A finger opens and shuts a small saline stopcock with this part. Distances are from the valve's axis.

- It joins the handle's hub, a 17-4PH steel stem 5.8 mm across. A screw hole of 1.1 mm radius runs down the stem's centre and must stay clear.
- The valve can need 125 N·mm, and the finger should push with 10 N or less.
- 30 N on the outer end must not bend it.
- It is used in wet gloves, which it must not tear.
- The joint with the hub must not trap dirt, and both go through steam at 134 °C.
- 3,000 a year.

125 N·mm at 10 N needs a finger at least 12.5 mm out. I end the lever at 16 mm, so the finger rests at about 14 mm and pushes with 9 N.

A plain round rod is enough, turned from bar. It is 2.5 mm thick where it leaves the stem. There 30 N × 13.1 mm gives 393 / 1.53 = 256 MPa, too much for annealed stainless but easy for aged 17-4PH. That is also the hub's steel, so the two can be laser-welded all round, leaving no gap, and aged together.

The inner end goes into the stem to 1.5 mm from the axis, 0.4 mm short of the screw hole, and has a small chamfer to enter its bore. Outwards the rod thickens to 3 mm, and its end is rounded to 1.25 mm to spare gloves.

CAD program (OpenSCAD, mm):

```openscad
// Valve lever.

$fn = 96;

EDGE = 0.2;  // broken edges
STEM_D = 5.8;
LEVER_L = 16;
LEVER_D = 2.5;
LEVER_END_D = 3;
LEVER_END_R = 1.25;  // rounding of the end
LEVER_FOOT = 1.5;

// The lever widens from the side of the stem to its end.
TAPER = atan((LEVER_END_D - LEVER_D) / 2 / (LEVER_L - STEM_D / 2));

// Centre of the rounding, tangent to the end face and the tapered side.
END_X = LEVER_END_D / 2 - LEVER_END_R * (tan(TAPER) + 1 / cos(TAPER));
END_Z = LEVER_L - LEVER_END_R;
END_STEPS = 24;

LEVER_OUTLINE = [
    [0, LEVER_L],
    for (i = [0 : END_STEPS])
        let (a = 90 - i * (90 + TAPER) / END_STEPS)
            [END_X + LEVER_END_R * cos(a), END_Z + LEVER_END_R * sin(a)],
    [LEVER_D / 2, STEM_D / 2],
    [LEVER_D / 2, LEVER_FOOT + EDGE],
    [LEVER_D / 2 - EDGE, LEVER_FOOT],
    [0, LEVER_FOOT]
];

module lever() {
    rotate_extrude()
        polygon(LEVER_OUTLINE);
}

lever();
```
